This piece joins the pressing plate of a fruit press to the screw that turns above it. It takes the thrust, and hangs the plate on the screw.

Heights are from the screw's thrust face.

- Plate: flat stainless steel, 5 mm thick; the socket is fixed to its middle with no gap for juice.
- Screw end: 21.8 mm in diameter, with a 3 mm bronze pad, 21.5 mm across, as its thrust face. A groove, 16 mm in diameter, runs from 9.5 to 17.5 mm.
- Lifting: two bought M6 x 20 screws with 4 mm points, 3 mm long, must enter the groove from outside, 0.5 mm clear of its lower side. Each has a lock nut 10 mm across flats.
- Stop collar on the screw: 31.8 mm in diameter, from 20 to 31 mm, with a 30 mm cross pin to be shut in. Its top must stand free to meet the nut. It may not take thrust until the pad has worn 1 mm.
- Thrust 10 kN, at worst 25; lifting 28 N.
- Juice must drain out. 3,000 a year.

I make a blind cup of stainless 304, turned from 35 mm bar and TIG welded all round to the plate. Its 5 mm floor lies on the plate, so the thrust goes straight through in compression.

The bore is 22 mm, a turning fit for the screw's end. Above it a recess, 32 mm across and 9 deep, takes the collar. The recess floor is 19 mm above the thrust face, 1 mm under the collar, so the pad does the pressing until it is worn. The cup ends 28 mm up, which leaves 3 mm of collar standing out to meet the nut. The 1.5 mm wall there only guides, and keeps the pin from working out.

Two opposite M6 holes sit 12 mm above the thrust face, which puts the points 0.5 mm over the groove's lower side. Spot faces, 12 mm across, seat the lock nuts. Here the wall is thick and gives 5.5 mm of thread.

A 3 mm weep hole just above the floor drains the cup.

The model, in CadQuery:

```python
"""Socket. It stands on the plate at z = 0; the screw's thrust face is at z = 5."""

import cadquery as cq

EDGE = 0.5  # broken edges
SIDES = (-1, 1)
SOCKET_D, SOCKET_L = 35, 33
SOCKET_BORE, SOCKET_FLOOR = 22, 5  # a blind cup
RECESS_D, RECESS_L = 32, 9  # the stop collar turns in it
WEEP_D, WEEP_H = 3, 7  # drains the cup at the back
KEEPER_D = 6
KEEPER_H = 17  # above the plate
LOCK_T = 3
SPOT_D, SPOT_X = 12, 16.5  # spot faces for the lock nuts

part = (
    cq.Workplane("XY")
    .circle(SOCKET_D / 2)
    .extrude(SOCKET_L)
    .faces(">Z")
    .workplane()
    .cboreHole(SOCKET_BORE, RECESS_D, RECESS_L, SOCKET_L - SOCKET_FLOOR)
)
part = part.faces(">Z").edges().chamfer(EDGE)
# the mouth of the bore, on the recess floor
part = (
    part.faces("|Z")
    .faces(">Z[-2]")
    .edges(cq.selectors.RadiusNthSelector(0))
    .chamfer(EDGE)
)

for s in SIDES:
    spot = (
        cq.Workplane("YZ", origin=(s * SPOT_X, 0, KEEPER_H))
        .circle(SPOT_D / 2)
        .extrude(s * LOCK_T)
    )
    part = part.cut(spot)

keeper = (
    cq.Workplane("YZ", origin=(0, 0, KEEPER_H))
    .circle(KEEPER_D / 2)  # M6
    .extrude(SPOT_X, both=True)
)
weep = (
    cq.Workplane("XZ", origin=(0, 0, WEEP_H))
    .circle(WEEP_D / 2)
    .extrude(-SOCKET_D)
)

result = part.cut(keeper).cut(weep)
```
